- A robot's first axis turns 170 degrees each way. Just past that, a steel dog under the turning part meets a fixed steel stop. This pad lies between them, one on each flank of the stop.
- Datum: the axis of rotation.
- Stop flank: flat, 25 mm in the radial direction and 29 mm high, its middle 146 mm from the axis.
- Dog: a flat face 25 mm wide, centred at 145 mm. It covers the upper 23 mm of the flank and meets it squarely.
- Without a pad, steel would meet steel at 173.4 degrees. First contact should come between 170.5 and 172.
- Load: the drive's peak of 1225 N m, which is 8.4 kN at the dog.
- Oil and coolant mist. 800 pads a year.

The angle sets the thickness. At 145 mm radius one millimetre is 0.4 degrees, so a 6 mm pad brings first contact forward from 173.4 to 171 degrees, inside the allowed band.

At 24 x 26 mm the pad fills the flank but stays just inside its edges, so it is not sheared on a corner. The dog covers about 23 x 21 mm of it, and 8.4 kN then presses with 17 MPa. That calls for a hard grade, 90 Shore A. NBR withstands the oil.

A plain block with 2 mm corners can be die-cut from sheet and bonded on, with no mould. The pad spreads the blow and keeps steel off steel. It is too thin to absorb a full-speed impact, and how it lasts under such hits has to be tested.

The part in build123d (millimetres):

```python
"""J1 bumper, drawn lying flat about its own middle, not about the axis of rotation.

x is the radial direction and y the height; the face on z = 0 is bonded to the stop's flank.
"""

from build123d import *

def grid(width, height, at=(0, 0)):
    """The four corners of a rectangle."""
    return [(at[0] + i * width / 2, at[1] + j * height / 2) for i, j in ((1, 1), (-1, 1), (-1, -1), (1, -1))]


def oblong(width, height, r=0, at=(0, 0)):
    """A rectangle as an outline. An outline is a list of corners (u, v, radius)."""
    return [(*corner, r) for corner in grid(width, height, at)]


BUMPER_T = 6  # 90 Shore A
J1_BUMPER = (24, 26)


def outline(corners, inset=0):
    """The sketch of an outline."""
    with BuildSketch(mode=Mode.PRIVATE) as sketch:
        points = [corner[:2] for corner in corners]
        clockwise = sum(a[0] * b[1] - a[1] * b[0] for a, b in zip(points, points[1:] + points[:1])) < 0
        Polygon(*(points[::-1] if clockwise else points), align=None)
        for u, v, r in corners:
            if r:
                fillet(sketch.vertices().sort_by_distance((u, v, 0))[0], r)
        if inset:
            offset(amount=-inset, kind=Kind.INTERSECTION)
    return sketch.sketch


size = J1_BUMPER

with BuildPart() as pad:
    extrude(outline(oblong(*size, 2)), BUMPER_T)

result = pad.part
```
